Design the rail that runs across the front of a card cage, below the cards and, turned over, above them. Measure y back from the front panels' rear face and z up from the cage's lower edge.

- Side plates, 431.8 mm apart: a 4.5 mm screw hole at y = 16, z = 5.8; bosses 3.4 mm wide and 1.5 high at y = 10 and 22.
- Panels: lower edge at z = 2. M2.5 screws enter up to 5.34 mm at z = 5.025, on 84 places 5.08 mm apart. Their threads are in a loose steel strip, 5 x 2.5 mm, locked by two 6 mm set screws.
- Card guides sit at z = 10.275. Pegs 2.3 mm wide point down at y = 28, on the same 84 places. Hooks grip a 1.8 mm edge at y = 31.5.
- Cover: 1.21 mm sheet, underside at z = 1, edge at y = 12.5.
- Ejector levers push back with 40 N at y = -2.66, below the panels.

Yearly need: 600.

Everything except the holes runs the full length, so the rail is one constant section, extruded in 6063-T6, sawn to 431.8 mm, drilled, anodised and then tapped.

The steel strip slides into a channel 5.4 x 2.9 mm from the end. A 3 mm mouth lets the panel screws in and keeps the strip behind 1.5 mm of metal. The mouth is 6.5 mm deep, so the longest screws end 1.2 mm short of its bottom, and the set screws press there.

Three ports open upward, which spares the die a closed core. The middle one is tapped M4, 13 mm deep, at each end. The outer two are opened to 3.5 mm for the bosses, which stop the rail turning.

A 1.8 mm flange reaches y = 31.5 for the guides' hooks, with 84 holes of 2.5 mm for the pegs. The cover slides in a groove 1.5 mm high and engages 2.5 mm.

A lip 1.8 mm high reaches forward under the panels. It is only 2.66 mm long, so the levers' push hardly bends it.

CAD program (CadQuery, mm):

```python
"""Front rail."""

from math import cos, radians, sin, tan
import cadquery as cq

HP = 5.08
HEIGHT = 177
PLACES = 84
RAIL_L = 431.8
SHEET = 2.66
SCREW_ROWS = 166.95
ROW_Z = (HEIGHT - SCREW_ROWS) / 2
RAIL_H = (HEIGHT - 156.45) / 2
M4 = 4
RAIL_W, LIP_H, RAIL_R = 25.5, 1.8, 0.4
FRONT_SKIN = 15
MOUTH, MOUTH_DEPTH = 3, 6.5
STRIP_W = 5
STRIP_T = 2.5
STRIP_Y = 1.5
STRIP_PLAY = 0.4
PORT_Y, PORT_Z, PORT_D, PORT_OPEN, PORT_THREAD = 16, 5.8, 3.3, 60, 13
BOSS_YS = (10, 22)
SEAT_D = 3.5
SEAT_DEPTH = 2.5
GROOVE_Z, GROOVE_W, GROOVE_DEPTH = 1, 1.5, 3
FLANGE_Y, FLANGE_T = RAIL_W + 6, 1.8
PEG_Y, PEG_HOLE = RAIL_W + 2.5, 2.5


def outer_rail_section():
    section = cq.Workplane("YZ").polyline([
        (-SHEET, 0),
        (FRONT_SKIN, 0),
        (FRONT_SKIN, GROOVE_Z),
        (FRONT_SKIN - GROOVE_DEPTH, GROOVE_Z),
        (FRONT_SKIN - GROOVE_DEPTH, GROOVE_Z + GROOVE_W),
        (RAIL_W, GROOVE_Z + GROOVE_W),
        (RAIL_W, RAIL_H - FLANGE_T),
        (FLANGE_Y, RAIL_H - FLANGE_T),
        (FLANGE_Y, RAIL_H),
    ])

    # screw ports, open to the top
    half_angle = radians(PORT_OPEN / 2)
    spread = (RAIL_H - PORT_Z) * tan(half_angle)
    neck = PORT_D / 2 * sin(half_angle)
    neck_z = PORT_Z + PORT_D / 2 * cos(half_angle)
    for y in sorted((PORT_Y, *BOSS_YS), reverse=True):
        section = (
            section.lineTo(y + spread, RAIL_H)
            .lineTo(y + neck, neck_z)
            .threePointArc((y, PORT_Z - PORT_D / 2), (y - neck, neck_z))
            .lineTo(y - spread, RAIL_H)
        )

    return section.lineTo(0, RAIL_H).lineTo(0, LIP_H).lineTo(-SHEET, LIP_H).close()


mouth = (
    cq.Workplane("YZ")
    .center(0, ROW_Z)
    .rect(2 * MOUTH_DEPTH, MOUTH)
    .extrude(RAIL_L / 2, both=True)
)
strip_slot = (
    cq.Workplane("YZ")
    .center(STRIP_Y + (STRIP_T + STRIP_PLAY) / 2, ROW_Z)
    .rect(STRIP_T + STRIP_PLAY, STRIP_W + STRIP_PLAY)
    .extrude(RAIL_L / 2, both=True)
)

bar = (
    outer_rail_section()
    .extrude(RAIL_L / 2, both=True)
    .cut(mouth)
    .cut(strip_slot)
    .edges("|X")
    .fillet(RAIL_R)
)

for side in (-1, 1):
    rail_end = cq.Workplane("YZ", origin=(side * RAIL_L / 2, 0, 0))
    thread = rail_end.pushPoints([(PORT_Y, PORT_Z)]).circle(M4 / 2).extrude(-side * PORT_THREAD)
    seats = (
        rail_end.pushPoints([(y, PORT_Z) for y in BOSS_YS])
        .circle(SEAT_D / 2)
        .extrude(-side * SEAT_DEPTH)
    )
    bar = bar.cut(thread).cut(seats)

guide_holes = (
    cq.Workplane("XY", origin=(0, PEG_Y, RAIL_H))
    .rarray(HP, 1, PLACES, 1)
    .circle(PEG_HOLE / 2)
    .extrude(-FLANGE_T)
)

result = bar.cut(guide_holes)
```
